The brush roller of a robot vacuum needs a body to carry its bristles: two strips, opposite each other, each 105.6 mm long with a foot 2.96 mm wide and 2 mm deep. They are glued in, and their tips sweep 45 mm.

Take the roller's middle as datum. End caps close both ends, with their flanges at ±55.75 mm. Each cap has a plug 8.08 mm in diameter and 8 mm long, slightly tapered, and a cross slot for a 2.05 mm steel pin, 14 mm long, centred at ±51.5 mm. The slot is open at the plug's inner end, so the pin keeps the cap from turning in the body, and the plug's press fit keeps it from sliding out.

It turns at 1,200 rpm, in dust, hair and some damp. When a cord jams the bristles, the drive cap puts in 0.15 N m. Plan for 60,000 a year.

A tube 15 mm across and 111.5 mm long does this. ABS is stiff enough, moulds cheaply and takes glue well.

Solid, it would sink and warp. A bore enters from each end, 8 mm at the mouth with half a degree of taper, and the two stop 2 mm apart in the middle. Two slides form them while the core lies in the mould. The caps press into the same bores.

Two grooves, 3 mm wide and 2 mm deep, take the strips. They leave 1.5 mm of wall over the bore.

The pin holes run across the core at right angles to the grooves, where the wall is its full 3.5 mm. The 14 mm pin ends 0.5 mm below the surface and so bears on 3 mm of that wall. At 0.15 N m it does so with about 14 N on each side, or 14 / (2 × 3) = 2.3 MPa. The holes lie across the mould's opening direction, so they are drilled afterwards.

The part in build123d (millimetres):

```python
"""Roller core."""

import math
from build123d import *

DRAFT = 0.7
PIN_D = 2
CORE_D = 15
CORE_BORE = 8
CORE_L = 111.5
ROLLER_PIN, ROW_TUFTS, TUFT_PITCH = 51.5, 32, 3.3
ADD = Mode.ADD
CUT = Mode.SUBTRACT
SIDE_VIEW = Plane.YZ  # sketched in y and z, pulled along +x
REAR_VIEW = Plane.XZ  # sketched in x and z, pulled along -y


def rect(x0, x1, y0, y1, r=0):
    with BuildSketch() as sketch:
        with Locations(((x0 + x1) / 2, (y0 + y1) / 2)):
            Rectangle(abs(x1 - x0), abs(y1 - y0))
        if r:
            fillet(sketch.vertices(), r)
    return sketch.sketch


def discs(points, d):
    with BuildSketch() as sketch:
        with Locations(*points):
            Circle(d / 2)
    return sketch.sketch


def disc(d, at=(0, 0)):
    return discs([at], d)


def drafted(sketches, z0, z1, angle=DRAFT, plane=Plane.XY):
    """The sketches extruded from z0 to z1; they narrow on the way by the draft angle, or widen if it is negative."""
    solids, way = [], Vector(0, 0, math.copysign(1, z1 - z0))
    for sketch in sketches if isinstance(sketches, list) else [sketches]:
        for face in sketch.faces():
            solid = Solid.extrude(face.moved(Pos(0, 0, z0)), way * abs(z1 - z0))
            if angle:
                sides = [side for side in solid.faces() if abs(side.normal_at().Z) < 0.5]
                solid = solid.draft(sides, Plane((0, 0, z0), z_dir=way), angle)
            solids.append(solid.moved(plane.location))
    return solids


def pull(sketches, z0, z1, angle=DRAFT, mode=ADD, plane=Plane.XY):
    """Feature: an extrusion with draft."""
    add(drafted(sketches, z0, z1, angle, plane), mode=mode)


def cut(sketches, z0, z1, angle=DRAFT, plane=Plane.XY):
    """Feature: a pocket or hole with draft."""
    pull(sketches, z0, z1, angle, CUT, plane)


def core_bore(side):
    """The tapered bore in one end of the core."""
    return drafted(disc(CORE_BORE), side * CORE_L / 2, side * 1, 0.5)[0]


drilled = True

with BuildPart() as core:
    pull(disc(CORE_D), -CORE_L / 2, CORE_L / 2, 0)
    add([core_bore(1), core_bore(-1)], mode=CUT)
    length = ROW_TUFTS * TUFT_PITCH / 2 + 0.1
    for side in (1, -1):
        cut(rect(-1.5, 1.5, -length, length), side * (CORE_D / 2 - 2), side * CORE_D, 0, SIDE_VIEW)
    if drilled:
        cut(discs([(0, ROLLER_PIN), (0, -ROLLER_PIN)], PIN_D), -CORE_D, CORE_D, 0, REAR_VIEW)

result = core.part
```
